- Carries half of a pallet on a stacker, and lies over a support leg when lowered.
- Datum: the carriage plate's face, on the fork's middle line at floor level.
- Pallet: 1,200 mm long, with openings 100 mm high and 227 mm wide.
- The leg beneath is 120 mm wide and 80 mm high. From 576 to 840 mm it is 134 mm wide.
- Two 80 mm load rollers, 70 mm wide, stand in the leg at 645 and 755 mm. They rock and rise to 84 mm.
- Two 20 mm thick stiffening bars, 565 mm long, are welded inside, one on each side of the leg.
- Worst load: 10.5 kN, centred at 600 mm.
- A sensor at the tip needs two M4 threads, 26 mm apart, at 1,110 mm.
- Pallet blocks scrape along the sides. 300 needed a year.

The fork has to cover a leg and still enter a 100 mm opening, so it is an inverted channel folded from 6 mm S355. Lowered, its top is at 88 mm and clears the leg by 2 mm. It is 180 mm wide, which leaves 168 mm inside for the leg and bars.

The bars carry the heel. Past their end at 565 mm the shell works alone. With the load spread along the pallet, the moment there is 10,500/1,200 × 635²/2 = 1.76 × 10⁶ N mm, and over 11,500 mm³ that gives 153 MPa.

The rollers rise above the underside of the top plate, which therefore has a 104 mm wide window over each.

From about 1,020 mm the sides taper and the depth falls from 60 to 42 mm, which helps the fork find the opening. Each tapered flange stops just short of the straight one. The gap is 0.8 mm inside and 3 mm outside, and up to 6 mm at the bend. It is filled with weld and dressed so that blocks slide over it. There are also two smaller windows near the heel.

The part in CadQuery (millimetres):

```python
"""Fork. An inverted channel with a tapered tip; z = 0 is its top. Each tapered flange stops just short of the straight one's end, and the gap is filled with weld and dressed, so that a pallet's block slides on."""

import math
import cadquery as cq

FORK_LENGTH = 1150
FORK_WIDTH = 180
FORK_DEPTH = 60
FORK_T, FORK_BEND, FORK_TAPER_X, FORK_TIP_HALF, FORK_TIP_DEPTH = 6, 8, 1010, 28, 42
FORK_NICK, FORK_LAP = 0.5, 3.2  # how far each fold stops short of the corner, and how far the tapered flange reaches back toward the straight one
HEEL_WINDOWS = [(140, 250, -62, -32), (140, 250, 32, 62)]
ROLLER_WINDOWS, ROLLER_WINDOW_HALF = (48, 126), 52  # one over each load roller, which rises into it as the bogie rocks
TIP_SENSOR_X, TIP_SENSOR_PITCH = 1110, 26
CARRIAGE_T = 40
HEEL_X = CARRIAGE_T / 2
BOGIE_X = 720
BOGIE_PITCH = 110
SIDES = (-1, 1)


def block(x0, x1, y0, y1, z0, z1, radius):
    """A block with rounded upright edges."""
    return (
        cq.Workplane("XY", origin=((x0 + x1) / 2, (y0 + y1) / 2, z0))
        .rect(x1 - x0, y1 - y0)
        .extrude(z1 - z0)
        .edges("|Z")
        .fillet(radius)
    )


w, down = FORK_WIDTH / 2 - FORK_T - FORK_BEND, FORK_DEPTH - FORK_T - FORK_BEND
corner, tip = FORK_TAPER_X + 8, FORK_LENGTH - 6
straight = corner - FORK_NICK
outer = FORK_BEND + FORK_T

# top plate
top = (
    cq.Workplane("XY", origin=(0, 0, -FORK_T))
    .polyline([(0, -w), (corner, -w), (tip, -FORK_TIP_HALF), (tip, FORK_TIP_HALF), (corner, w), (0, w)])
    .close()
    .extrude(FORK_T)
)

# straight channel
inside = (
    cq.Workplane("XY")
    .box(straight, FORK_WIDTH - 2 * FORK_T, FORK_DEPTH, centered=(False, True, False))
    .edges("|X and >Z")
    .fillet(FORK_BEND)
    .translate((0, 0, -FORK_DEPTH - FORK_T))
)
channel = (
    cq.Workplane("XY")
    .box(straight, FORK_WIDTH, FORK_DEPTH, centered=(False, True, False))
    .edges("|X and >Z")
    .fillet(outer)
    .translate((0, 0, -FORK_DEPTH))
    .cut(inside)
)

# tapered flange: its bend, then its leg, with u along the edge from the root and v down from the end of the bend
root, end = cq.Vector(corner, w, -FORK_T), cq.Vector(tip, FORK_TIP_HALF, -FORK_T)
along = (end - root).normalized()
root = root + along * FORK_NICK
length, low = (end - root).Length, FORK_TIP_DEPTH - FORK_T - FORK_BEND
out = along.cross(cq.Vector(0, 0, -1))
c = math.sqrt(0.5)
bend = (
    cq.Workplane(cq.Plane(root, out, along))
    .moveTo(0, 0)
    .threePointArc((FORK_BEND * c, FORK_BEND * c - FORK_BEND), (FORK_BEND, -FORK_BEND))
    .lineTo(outer, -FORK_BEND)
    .threePointArc((outer * c, outer * c - FORK_BEND), (0, FORK_T))
    .close()
    .extrude(length)
)
leg = (
    cq.Sketch()
    .polygon([(0, 0), (length, 0), (length, low), (-FORK_LAP, down), (-FORK_LAP, FORK_LAP), (0, 0)])
    .vertices(">X and (not <Y)")
    .fillet(6)
    .reset()
)
leg_origin = root + out * FORK_BEND + cq.Vector(0, 0, -FORK_BEND)
flange = cq.Workplane(cq.Plane(leg_origin, along, out)).placeSketch(leg).extrude(FORK_T).union(bend)

fork = top.union(channel).union(flange).union(flange.mirror("XZ"))

for window in HEEL_WINDOWS:
    fork = fork.cut(block(*window, -FORK_T, 0, 12))
for side, size in zip(SIDES, ROLLER_WINDOWS):
    x = BOGIE_X + side * BOGIE_PITCH / 2 - HEEL_X
    fork = fork.cut(block(x - size / 2, x + size / 2, -ROLLER_WINDOW_HALF, ROLLER_WINDOW_HALF, -FORK_T, 0, 12))
fork = fork.cut(
    cq.Workplane("XY")
    .pushPoints([(TIP_SENSOR_X, s * TIP_SENSOR_PITCH / 2) for s in SIDES])
    .circle(4 / 2)
    .extrude(-FORK_T)
)

result = fork
```
